Under each fork two load rollers share the weight by rocking about a fixed pin. Your part is one of the two side plates that tie the rollers to that pin.

Datum is the pin's axis, 52 mm above the floor:
- Pin: 19.95 mm diameter. The plate swings on it by ±3.7°.
- Roller axles: 19.98 mm diameter, 55 mm ahead and 55 mm behind, 12 mm lower. They must neither turn nor wander out, yet come out for new rollers.
- Rollers: 80 mm diameter. Their bearing stack is 76.5 mm wide between the two plates.
- The leg leaves 93.2 mm between its cheeks for stack and plates together.
- The fork's underside is 31.65 mm above the pin.

Each rocker carries 11.0 kN, half of it through your plate. Floors have joints, grit and wash water. Yearly need: 800.

Stack and leg leave 8.4 mm for each plate, so I use 7.94 mm S355, laser-cut, with the holes finished in a jig.

The plate is a beam, held in the middle and loaded at both ends with 2.75 kN at 55 mm, or 151 Nm. It is therefore deepest at the pin: 58 mm, from 34 below to 24 above. Less the 20 mm hole that gives about 41 MPa, and the pin presses on its hole with 5.5 kN / (20 × 7.94) = 35 MPa.

Toward the axles the upper edge drops to a level shoulder 10 mm above the pin. There a 4 mm hole is drilled down through the plate's edge and the axle, for a spring pin that holds the axle against turning and sliding. It can be driven out again when the rollers are worn. The lower edge stays 18 mm off the floor, and its rounded corners keep clear when the rocker tilts.

The part in build123d (millimetres):

```python
"""Rocker plate."""

import math
from build123d import *

T8 = 7.94
SIDES = (-1, 1)
LOAD_ROLLER_D = 80
LOAD_ROLLER_STEP = 55
ROCKER_Z = 52
AXLE_D = 20
AXLE_PIN = (4, 30)


def aim(point, way, x=None):
    """A place at the point whose z points the given way."""
    return Plane(origin=point, z_dir=way, x_dir=x).location


CUT = Mode.SUBTRACT


def rounded(corners):
    """A polygon's face; a corner given as (x, y, r) has that radius."""
    points, ends = [Vector(*c[:2]) for c in corners], []
    for k, (corner, p) in enumerate(zip(corners, points)):
        r = corner[2] if len(corner) > 2 else 0
        a, b = (points[k - 1] - p).normalized(), (points[(k + 1) % len(points)] - p).normalized()
        half = math.radians(a.get_angle(b)) / 2
        ends.append((p + a * (r / math.tan(half)), p + (a + b).normalized() * (r / math.sin(half) - r), p + b * (r / math.tan(half))) if r else (p, None, p))
    edges = []
    for (start, middle, end), following in zip(ends, ends[1:] + ends[:1]):
        if middle is not None:
            edges.append(Edge.make_three_point_arc(start, middle, end))
        if (following[0] - end).length > 1e-6:
            edges.append(Edge.make_line(end, following[0]))
    face = Face(Wire(edges))
    return face if face.normal_at().Z > 0 else -face


def outline(*corners, mode=Mode.ADD):
    add(rounded(corners), mode=mode)


def mirrored(*corners):
    """The corners of one half, followed by their images across the sketch's y axis."""
    return [*corners, *((-c[0], *c[1:]) for c in corners[::-1] if c[0])]


def holes(points, diameter):
    with Locations(*points):
        Circle(diameter / 2, mode=CUT)


def drill(places, diameter, depth):
    """Holes through a wall, from each place toward its -z."""
    with Locations(*[p * Pos(0, 0, -depth / 2) for p in places]):
        Cylinder(diameter / 2, depth + 1, mode=CUT)


drop = LOAD_ROLLER_D / 2 - ROCKER_Z
with BuildPart() as plate:
    with BuildSketch():
        outline(*mirrored((LOAD_ROLLER_STEP + 22, drop - 22, 20), (LOAD_ROLLER_STEP + 22, drop + 22, 18), (LOAD_ROLLER_STEP - 10, drop + 22, 10), (20, 24, 20)))
        holes([(0, 0)], AXLE_D)
        holes([(s * LOAD_ROLLER_STEP, drop) for s in SIDES], AXLE_D)
    extrude(amount=T8)
    drill([aim((s * LOAD_ROLLER_STEP, drop + 22, T8 / 2), (0, 1, 0)) for s in SIDES], AXLE_PIN[0], 44)

result = plate.part
```
